Each finger of a robot gripper is swung by a crank, so we need 6,000 a year. It turns through 46° on a fixed 5 mm pin, inside a window 10.6 mm wide. A bronze gear sector, 6 mm thick, drives it with up to 10.4 N m. The sector has a 7 mm hole on the pivot and a 3 mm hole 12 mm from it, in a tail that reaches 16 mm from the pivot toward the crank's far end.

There, 31.75 mm from the pivot, a second 5 mm pin carries the finger's outer link, whose cheeks are 11.1 mm apart. That link stands at 90° to the crank while the finger moves parallel. Springs hold it in this position against the crank, which has to stop it: the link's cross web begins 15 mm from the second pin, and meets the cheeks in rounds of 2.2 mm. The link must be free to fold the other way. Dry indoor use.

The crank takes torque from the sector, carries the outer link and gives it a stop, all within 10 mm of thickness. It is milled from 7075, which is strong enough for thin cheeks.

A slot of 6.08 mm takes the sector with 0.08 mm of play and leaves a cheek of 1.96 mm on each side. A 3 mm dowel through both passes on the torque: 10.4 N m at 12 mm is about 870 N, or 74 MPa on the cheeks' holes. The dowel's hole is reamed through crank and sector together, so there is no play between them.

The pivot hole is 7 mm for a lined steel bush that also runs through the sector. The far hole is 6 mm for thin flanged bushes, whose flanges guide the link sideways.

From the far eye a horn stands out at 90°. Its narrower nose, 5.6 mm thick, ends at 15 mm and meets the link's web there.

CAD program (CadQuery, mm):

```python
"""Crank."""

from math import atan2, cos, degrees, dist, radians, sin
import cadquery as cq

DOWEL_SEAT = {3: 2.99, 5: 4.98, 6: 5.98, 8: 7.97}  # reamers that make an m6 pin or bush tight
CRANK_PIVOT, KNEE_PIVOT, HEEL_PIVOT = (30.5, 56), (62, 52), (68, 99)
SECTOR_THICK = 6
SECTOR_DOWEL = 12
SECTOR_PLAY = 0.08
LINK_R = 6
CRANK_THICK = 10
PIVOT_BUSH = (6, 5)
CRANK_BUSH = 7
HORN_WIDE, HORN_NOSE = 8, (2.4, 5.6)  # the nose: long and thick
OUTER_WEB = (15, 29)


def bearing_of(a, b):
    return degrees(atan2(b[1] - a[1], b[0] - a[0]))


long = dist(CRANK_PIVOT, KNEE_PIVOT)
turn = radians(bearing_of(KNEE_PIVOT, HEEL_PIVOT) - bearing_of(CRANK_PIVOT, KNEE_PIVOT))
horn = cq.Plane(origin=(long, 0, 0), xDir=(cos(turn), sin(turn), 0), normal=(0, 0, 1))
end = OUTER_WEB[0] - HORN_NOSE[0]


def on_horn(x, y):
    return horn.toWorldCoords((x, y, 0)).toTuple()[:2]


# where the horn's inner side meets the link's edge
root = (long + (LINK_R * cos(turn) - HORN_WIDE) / sin(turn), LINK_R)

crank = (
    cq.Workplane("XY")
    .workplane(offset=-CRANK_THICK / 2)
    .moveTo(0, LINK_R)
    .threePointArc((-LINK_R, 0), (0, -LINK_R))
    .lineTo(long, -LINK_R)
    .tangentArcPoint(on_horn(0, -LINK_R), relative=False)
    .lineTo(*on_horn(end, -LINK_R))
    .lineTo(*on_horn(end, HORN_WIDE))
    .lineTo(*root)
    .close()
    .extrude(CRANK_THICK)
)
crank = crank.edges(cq.selectors.NearestToPointSelector((*on_horn(end, -LINK_R), 0))).fillet(3)
crank = crank.edges(cq.selectors.NearestToPointSelector((*root, 0))).fillet(2.5)

nose = (  # its nose stops on the outer link's web
    cq.Workplane(horn)
    .workplane(offset=-HORN_NOSE[1] / 2)
    .polyline([(end, 3 - LINK_R), (OUTER_WEB[0], 3), (OUTER_WEB[0], HORN_WIDE), (end, HORN_WIDE)])
    .close()
    .extrude(HORN_NOSE[1])
)
fork = cq.Workplane("XY").box(2 * (SECTOR_DOWEL + 5), 4 * LINK_R, SECTOR_THICK + SECTOR_PLAY)  # fork for the sector

result = (
    crank.union(nose)
    .cut(fork)
    .faces(">Z")
    .workplane(origin=(0, 0, 0))
    .hole(CRANK_BUSH)
    .pushPoints([(long, 0)])
    .hole(PIVOT_BUSH[0])
    .pushPoints([(SECTOR_DOWEL, 0)])
    .hole(DOWEL_SEAT[3])
)
```
